- Carries an adhesive pot above a machine's deck and leads hoses up out of the box.
- Datum: floor of a 5 mm deep recess in the deck, where the post stands. The recess has a 22 mm hole below it.
- A socket round the foot has a 25.1 mm bore up to 62 mm from the datum, with two M5 lock screws.
- The pot's bracket clamps a 25 mm diameter, from 179 to 199 mm.
- Bracket and pot weigh about 1 kg, centred 84.5 mm off the axis.
- Inside: eight 4 mm tubes, four 2.7 mm leads and one 6 mm tube. A bush at the top narrows the bore by 1 mm all round.
- Adhesive is wiped off it. 300 a year.

Hoses inside and clamps outside make this a tube, and the bracket fixes its outer diameter at 25 mm. What remains is the wall.

With 1.5 mm the bore is 22 mm, or 20 mm inside the bush. Put the 6 mm tube in the middle and the other twelve lines round it on a 7.9 mm radius. The 4 mm tubes then reach out to 9.9 mm, so everything just fits. A thicker wall would crowd them.

Strength is ample. One kilogram at 84.5 mm bends the post with 0.83 N m; divided by a section modulus of 614 mm³, that is 1.4 MPa.

Polished stainless 304 tube can be wiped clean. It is sawn to 218 mm, which leaves 19 mm above the bracket, and needs no holes.

The model, in CadQuery:

```python
"""Post."""

import cadquery as cq

BOX_TOP = 133
DECK_T = 10
DECK_TOP = BOX_TOP + DECK_T
POST_D = 25
POST_WALL = 1.5
POST_TOP = 356
POST_SINK = 5
POST_L, HOSE_HOLE = POST_TOP - DECK_TOP + POST_SINK, POST_D - 2 * POST_WALL

result = (
    cq.Workplane("XY")
    .circle(POST_D / 2)
    .circle(HOSE_HOLE / 2)
    .extrude(POST_L)
)
```
